- Closes the muffler side of a generator bay. It keeps hands off the muffler and its heat off a plastic hood outside, and it lets cooling air out low down.
- Datum: the crossing of the front post's and the lower rail's centrelines, on their outer faces. The rear post's centreline is 530 mm aft. Posts and rail are 40 mm wide.
- M5 rivet nuts in the frame take the guard's screws: three on the rail's centreline, 50, 265 and 480 mm aft, and one on each post's centreline, 370 mm up. Their heads stand 1 mm proud.
- The hood's rim is 220 mm above the datum. Its inner face is 40 to 50 mm outside the posts.
- The muffler's face is 130 mm inboard.
- A 28 mm exhaust pipe passes out and down at 45°. Its centre crosses the guard 410 mm aft and about 129 mm up. The engine rocks on rubber mounts.
- Rain and splash; 60 a year.

A flat sheet does all of this. It is 570 × 430 mm, so it spans both posts and covers the rail, and it reaches 190 mm up inside the hood.

The part above the slots stays closed, as a heat shield between muffler and hood. Below it, fourteen upright slots of 150 × 10 mm let the air out; 10 mm is too narrow for a hand. The pipe gets a slot 66 mm high and 48 mm wide. That leaves 10 mm on each side, about 7 mm above and 17 mm below, as the engine settles downward on its rubber.

I choose 2 mm aluminium 5052, which spreads heat and stands wet weather, laser-cut and powder coated. Five 6.5 mm holes take M5 screws with play, so it comes off for service.

CAD program (CadQuery, mm):

```python
"""Muffler guard. Its closed upper half shields the hood from the muffler.

The solid's origin is the middle of the sheet's inner face, 265 mm aft of the brief's datum and 195 mm above it; x runs aft, y up and z outward.
Names in _Y and _Z give places on the machine, aft of its axle and above the ground; there the datum lies at 560 and 270.
"""

import cadquery as cq

TUBE = 40
HALF = TUBE / 2
CRADLE_Z = 270
BAY_Y = 560
REAR_Y = 1090
GUARD_T, GUARD_TOP, GUARD_SCREW_Y, GUARD_SCREW_Z, GUARD_SLOT_Z = 2, 680, (610, 825, 1040), 640, 395
GENERATOR_Y = 830
GENERATOR_MOUNT = (40, 25)
GENERATOR_Z = CRADLE_Z + HALF + GENERATOR_MOUNT[1]
EXHAUST = (140, 125)
TAIL_SLOT = (66, 48)
TAIL_SLOT_DROP = 46


GUARD_SCREWS = [(y, CRADLE_Z) for y in GUARD_SCREW_Y] + [(y, GUARD_SCREW_Z) for y in (BAY_Y, REAR_Y)]
GUARD_MIDDLE = ((BAY_Y + REAR_Y) / 2, (CRADLE_Z - HALF + GUARD_TOP) / 2)


def guard(openings):
    return (
        cq.Workplane("XY")
        .box(REAR_Y - BAY_Y + TUBE, GUARD_TOP - CRADLE_Z + HALF, GUARD_T, centered=(True, True, False))
        .edges("|Z")
        .fillet(8)
        .pushPoints([(y - GUARD_MIDDLE[0], z - GUARD_MIDDLE[1]) for y, z in GUARD_SCREWS])
        .circle(6.5 / 2)
        .cutBlind(GUARD_T)
        .cut(openings)
    )


openings = (
    cq.Workplane("XY")
    .pushPoints([(GENERATOR_Y + EXHAUST[0] - GUARD_MIDDLE[0], GENERATOR_Z + EXHAUST[1] - TAIL_SLOT_DROP - GUARD_MIDDLE[1])])
    .slot2D(*TAIL_SLOT, angle=90)
    .extrude(GUARD_T)
    .center(-66, GUARD_SLOT_Z - GUARD_MIDDLE[1])
    .rarray(24, 1, 14, 1)
    .slot2D(150, 10, angle=90)
    .extrude(GUARD_T)
)

result = guard(openings)
```
